Pan and tilt of a camera head use the same worm gear. You design the wheel; 60 a year.

Datum: the worm's axis, seen along the wheel's.
- Worm: hardened steel, one start, right-handed, module 1, pitch diameter 14, lead angle 4.1°, 27.05 mm from the wheel's axis. Ratio 40:1.
- Shaft: 17 mm, with a 3 x 3 x 10 key. The wheel is held between faces 4 mm above and 12.5 mm below the datum.
- An encoder ring, 24 mm bore and 7 long, must turn with the wheel, 5 to 12 mm below the datum.
- The case leaves 44 mm for the toothed part.

Torque is 2.5 N m, 4 at peak, at up to 10 rpm, in grease and sealed. Aim matters more than speed: the play should stay small.

Forty teeth of module 1 follow from the ratio and the worm. At the worm's lead angle the pitch diameter is 40.1 mm, and the tips at 42.1 mm clear the case. At peak the teeth carry 4 / 0.020 = 200 N. On a face 8 mm wide that bends them with roughly 65 MPa, which phosphor bronze bears, and bronze runs well on hard steel.

The teeth are hobbed straight through at 4.1°, without a throat. Contact is smaller than in a throated wheel and has to be run in. In return the wheel's height isn't critical, and it slides into mesh sideways. To keep the play small, the teeth are only 0.03 mm thinner than half the pitch.

The hub is turned with the blank: 24 mm across, to carry the encoder ring, and down to 12.5 mm, so the shaft's faces hold the wheel directly. The keyway is broached.

CAD program (build123d, mm):

```python
"""Worm wheel."""

import math
from build123d import *

MODULE = 1
WHEEL_TEETH = 40
WORM_PD = 14
WORM_PLAY = 0.03
LEAD_ANGLE = math.degrees(math.asin(MODULE / WORM_PD))
WORM_LEAD, WORM_WHEEL_PD = (v * MODULE / math.cos(math.radians(LEAD_ANGLE)) for v in (math.pi, WHEEL_TEETH))
WORM_WHEEL_W = 8
WORM_HUB_D = 24
WORM_HUB_L = 8.5
WORM_SEAT_D = 17
KEY_W = 3
KEY_HIGH = 1.4
SIDES = (-1, 1)


def block(xs, ys, zs, mode=Mode.ADD):
    with Locations((sum(xs) / 2, sum(ys) / 2, sum(zs) / 2)):
        Box(*(abs(b - a) for a, b in (xs, ys, zs)), mode=mode)


def half_section(*corners):
    """The sketch of a piece that is turned about z, from (diameter, z) corners."""
    with BuildSketch(Plane.XZ, mode=Mode.PRIVATE) as half:
        Polygon(*[(d / 2, z) for d, z in corners], align=None)
    return half.sketch


def steps(z, *rows, lead=0.5):
    """Corners for (diameter, up to z) rows from z on, with a lead-in at each end: positive on a shaft, negative in a bore."""
    corners = []
    for d, to in rows:
        corners, z = corners + [(d, z), (d, to)], to
    (d0, z0), (d1, z1) = corners[0], corners[-1]
    if not lead:
        return corners
    return [(d0 - 2 * lead, z0), (d0, z0 + abs(lead)), *corners[1:-1], (d1, z1 - abs(lead)), (d1 - 2 * lead, z1)]


def turned(outside, bore=None):
    return half_section(*outside, *(bore or [(0, outside[0][1]), (0, outside[-1][1])])[::-1])


def gear_outline(teeth, pitch_d, play):
    """Involute teeth of 20 degrees; a tooth stands on +x."""
    base, root, tip = pitch_d / 2 * math.cos(math.radians(20)), pitch_d / 2 - 1.25 * MODULE, pitch_d / 2 + MODULE
    involute = lambda r: math.tan(a := math.acos(min(base / r, 1))) - a
    half = lambda r: math.pi / 2 / teeth - play / pitch_d + involute(pitch_d / 2) - involute(r)
    at = lambda r, t: Vector(r * math.cos(t), r * math.sin(t))
    low, edges = max(root, base), []
    for k in range(teeth):
        mid, step = 2 * math.pi * k / teeth, 2 * math.pi / teeth
        for side in SIDES:
            edges.append(Edge.make_three_point_arc(*(at(r, mid + side * half(r)) for r in (low, (low + tip) / 2, tip))))
            edges += [Edge.make_line(at(root, mid + side * half(low)), at(low, mid + side * half(low)))] * (low > root)
        edges.append(Edge.make_three_point_arc(*(at(tip, mid + side * half(tip)) for side in (-1, 0, 1))))
        edges.append(Edge.make_three_point_arc(*(at(root, mid + t) for t in (half(low), step / 2, step - half(low)))))
    return Face(Wire(edges))


WORM_HUB_END = WORM_WHEEL_W / 2 + WORM_HUB_L

# Hobbed straight through and run in with its worm, in place of a throated wheel
twist = math.degrees(WORM_WHEEL_W * math.tan(math.radians(LEAD_ANGLE)) / (WORM_WHEEL_PD / 2))
with BuildPart() as wheel:
    start = Pos(0, 0, -WORM_WHEEL_W / 2) * Rot(0, 0, -twist / 2) * gear_outline(WHEEL_TEETH, WORM_WHEEL_PD, WORM_PLAY)
    add(Solid.extrude_linear_with_rotation(start, (0, 0, -WORM_WHEEL_W / 2), (0, 0, WORM_WHEEL_W), twist))
    revolve(turned([(WORM_HUB_D - 1, -WORM_HUB_END), (WORM_HUB_D, 0.5 - WORM_HUB_END), (WORM_HUB_D, 0)]), Axis.Z)
    revolve(turned(steps(-WORM_HUB_END, (WORM_SEAT_D, WORM_WHEEL_W / 2), lead=-0.5)), Axis.Z, mode=Mode.SUBTRACT)
    block((-KEY_W / 2, KEY_W / 2), (0, WORM_SEAT_D / 2 + KEY_HIGH), (-WORM_HUB_END, WORM_WHEEL_W), Mode.SUBTRACT)

result = wheel.part
```
